One shelf carries a robot's electronics, 2 kg, above a chain drive. Datum: chassis top, over the axle; x left, y rearward.
- Four M4 standoffs, 35 high, (±105; −56, 226)
- Moving lift parts from x = ±132 beside the shelf; from 89 up they reach in to x = 117, and from 109 up two ties cross over it
- Chain up to 27 high, its cross runs out to y = −242 and 312
- Slides in from the rear, 13 above its place, then drops
- Standing through it: Ø34 hub (0, −215), 44 high; nut 18 across (−15, −156), 45 high with its bolt, which shifts 5 each way as the chain is set; bracket x 98 to 101, y −191 to −161, 155 high
- Key access to M5 screws (±45, −135)
- Units' M4 screws, x pairs at y: −104/−16 at −96; 2/110 at −94; −108/24 at 2; 46/86 at 0; 47/109 at 60; 50/106 at 130; −103/13 at 200; 32/100 at 205; 27/89 at 244; −104/4 at 247
- Board: M3 at (−103, 27; 72, 152)
- Looms tied down at both ends

All units go on at the bench, and the loaded shelf then slides in. Nobody can hold nuts underneath, so the twenty unit screws get clinch nuts and the board gets clinched standoffs.

A flat 3 mm sheet of 5052 holds these well, spreads the heat of the power units and weighs about 1.1 kg. Laser cutting makes every hole in one go.

At 236 wide it keeps 14 mm from the lift on each side. Its 584 mm of length also covers most of the chain's cross runs, so that few dropped screws end up in them. The runs stay open beyond the shelf's sides and in its cut front corner, and the 9 mm gap round the nut and the two 12 mm holes for the key let an M4 screw through. Lay a cloth over these places before working above them, and take it out before the lift moves.

Hub and nut can have closed holes, 40 round and 36 square, because the shelf drops over them. The bracket is too tall for that. There the front corner is cut away, open to the front, so that the shelf slides past. Two 12 mm holes pass the key, and a row of five 5 mm holes at each end takes the cable ties.

The model, in build123d:

```python
"""Electronics tray. z = 0 is its underside, 35 above the chassis top; x and y are the brief's."""

from build123d import *

SIDES = (1, -1)  # the robot's left, then its right
CLEAR = {3: 3.4, 4: 4.5, 5: 5.5, 6: 6.6, 8: 9, 10: 11}  # ISO 273 clearance holes
CLINCH_HOLE = 4.2
CLINCH_NUT = {4: (5.4, 7.9), 5: (6.4, 8.7)}  # self-clinching nuts: hole and body


def square_of(across, along, x=0, y=0):
    """The four corners of a hole pattern about (x, y)."""
    return [(x + a * across / 2, y + b * along / 2) for b in (-1, 1) for a in SIDES]


PIVOT_Y = -135
LIFT_Y = (-215, 285)
SPROCKET_HUB = 34
GEARMOTOR_AT = (0, LIFT_Y[0])
IDLER_AT = (-15, -156)
TENSIONER_SCREWS = [(s * 45, PIVOT_Y) for s in SIDES]
SENSOR_AT = (101, -176)
SHELF = (236, 584)
SHELF_Y = 30
SHELF_T = 3
SHELF_FEET = square_of(210, 282, 0, 85)
SHELF_WAYS = [(SENSOR_AT[0] + 15, SENSOR_AT[1] - 54, 60, 146), (*IDLER_AT, 36, 36)]
SHELF_TIES = [(x, y) for y in (-250, 316) for x in range(-60, 61, 30)]  # holes for cable ties
UNITS = {"Safety relay": ((-60, -96), 76, 56, 44), "Lift driver": ((56, -94), 96, 56, 30), "Chassis computer": ((-42, 2), 120, 86, 38), "Inertial unit": ((66, 0), 28, 28, 14),
         "Bus block": ((78, 60), 50, 36, 26), "Contactor": ((78, 130), 44, 44, 40), "Fuse holder": ((66, 205), 56, 24, 22), "Converter": ((-45, 200), 104, 52, 30),
         "Charge relay": ((58, 244), 50, 26, 26), "Release battery": ((-50, 247), 96, 36, 44)}
EAR = 6
BOARD_AT = (-38, 112)
BOARD_SCREWS = square_of(130, 80)


def rounded(width, length, radius, z=0, grow=0, y=0):
    """A level rectangle with round corners, grown all round by grow."""
    with BuildSketch(Plane(origin=(0, y, z))) as outline:
        RectangleRounded(width + 2 * grow, length + 2 * grow, radius + grow)
    return outline.sketch


def unit_screws(name):
    (x, y), length = UNITS[name][:2]
    return [(x + s * (length / 2 + EAR), y) for s in SIDES]


UNIT_SCREWS = [at for name in UNITS for at in unit_screws(name)]
BOARD_FEET = [(BOARD_AT[0] + x, BOARD_AT[1] + y) for x, y in BOARD_SCREWS]

with BuildPart() as shelf:
    with BuildSketch():
        add(rounded(*SHELF, 10, y=SHELF_Y))
        for x, y, width, length in SHELF_WAYS:  # for the sensor bracket and the idler's nut
            with Locations((x, y)):
                RectangleRounded(width, length, 8, mode=Mode.SUBTRACT)
    extrude(amount=SHELF_T)
    for d, places in ((CLEAR[4], SHELF_FEET), (CLINCH_NUT[4][0], UNIT_SCREWS), (CLINCH_HOLE, BOARD_FEET), (5, SHELF_TIES), (SPROCKET_HUB + 6, [GEARMOTOR_AT]),
                      (12, TENSIONER_SCREWS)):  # the last pass the key that sets the chain
        with Locations(*places):
            Hole(d / 2)

result = shelf.part
```
